Cardboard dust must not settle on the motor and plugs inside a clamp beam, and the lid over them also has to pass cables and hoses. Measure x and y from the beam's centre.

The beam's two side plates are 16 wide, centred at y = +-53. Their top edges have M4 threads at x = 105, 241, 263, 289 and 311. Three units stand on the lid and are screwed through it: a valve block at x = 289 and 311, y = -53; a sensor bracket at the same x, y = +53; and a vacuum ejector at x = 241 and 263, y = +53.

A conduit elbow with an M25 thread goes at (190, 0), and two grommets for 24 mm holes at (251, -28) and (210, -29.5). A spacer block ends at x = 85, and a bracket's foot starts at x = 345. We build 50 a year.

The lid carries almost nothing itself, because the units on it stand over the side plates. A flat sheet is enough: 5052, 1.52 mm thick, laser-cut with all its holes and no bends.

It is 249 x 122 mm, from x = 86 to 335, which covers the full width of the beam and clears the spacer by 1 and the bracket's foot by 10. The corners are rounded to 2.

Eight holes of 4.5 match the M4 threads. Only the two at x = 105 are for the lid's own screws; the other six are shared with the valve block, bracket and ejector, which clamp the sheet as they are fitted. The elbow's hole is 25.5, so its thread drops through and a nut holds it from below.

The part in CadQuery (millimetres):

```python
"""Motor lid."""

import cadquery as cq

BOTH = (-1, 1)
CLEAR = {2.5: 2.9, 3: 3.4, 4: 4.5, 5: 5.5, 6: 6.6, 8: 9, 10: 11}
CHEEK_T = 16
MODULE_TRACK = 53
COVER_T = 1.52
LID_X, LID_SCREW_X, DECK_X, EJECTOR_X = (86, 335), 105, (289, 311), (241, 263)
MODULE_ELBOW_X = 190
ELBOW_THREAD = 25
ELBOW_HOLE = ELBOW_THREAD + 0.5
GROMMETS, GROMMET_D = [(251, -28), (210, -29.5)], 24  # for the cylinder's leads, and for bus and air


def outside(track):
    """Y of a cheek's outer face."""
    return track + CHEEK_T / 2


side = 1

sheet = (
    cq.Workplane("XY", origin=(side * sum(LID_X) / 2, 0, 0))
    .box(LID_X[1] - LID_X[0], 2 * outside(MODULE_TRACK), COVER_T, centered=(True, True, False))
    .edges("|Z")
    .fillet(2)
    .faces(">Z")
    .workplane(origin=(0, 0, 0))
    .pushPoints([(side * x, s * MODULE_TRACK) for x in (LID_SCREW_X, *DECK_X) for s in BOTH])
    .hole(CLEAR[4])
    .pushPoints([(side * x, MODULE_TRACK) for x in EJECTOR_X])
    .hole(CLEAR[4])
    .pushPoints([(side * x, y) for x, y in GROMMETS])
    .hole(GROMMET_D)
)
if side > 0:
    sheet = sheet.pushPoints([(MODULE_ELBOW_X, 0)]).hole(ELBOW_HOLE)

result = sheet
```
